This seal closes the joint between a screwed-on filter head and a glass bottle, at up to 0.91 bar below atmosphere.

Take the flat seat in the head as datum. The seat lies in a round recess 42.2 mm in diameter and 2.2 mm deep, and its inner edge is at 36 mm, where an air chamber opens. Below the recess come thread crests of 42.3 mm. The bottle's rim is flat from 32 to 41.5 mm diameter and stops 2.65 mm below the seat when the head is screwed home. The rim turns against the seal as it tightens.

The seal must stay in the head when the bottle is removed, yet come out by hand for cleaning, with no adhesive. It meets water, splashes of ethanol up to 30%, and steam at 121 °C. Quantity: 3,000 a year.

A flat washer does this job, and a steel-rule die cuts it from sheet in one stroke, so 3,000 a year need no mould. Silicone takes the steam and stays soft; I choose 50 Shore A.

The thickness follows from the 2.65 mm gap. Sheet of 3 mm is squeezed 0.35 mm, or 12%, and stands 0.8 mm out of the recess before the glass meets it.

The outside is 42.8 mm, 0.6 mm over the recess, so the washer grips there without glue. The bore is 36.6 mm. Pressing the washer in closes it to about 36 mm, level with the seat's inner edge, so no loose lip hangs into the air chamber. The ring is then 3.1 mm wide as cut, enough to come off the die without tearing, and about 2.7 mm of it bears on the flat of the glass.

CAD program (OpenSCAD, mm):

```openscad
// Bottle gasket. z = 0 is the face towards the glass; the head's seat is at z = 3.

$fn = 192;

GASKET_D = 42.8;
GASKET_BORE = 36.6;
GASKET_T = 3;

linear_extrude(GASKET_T)
    difference() {
        circle(d = GASKET_D);
        circle(d = GASKET_BORE);
    }
```
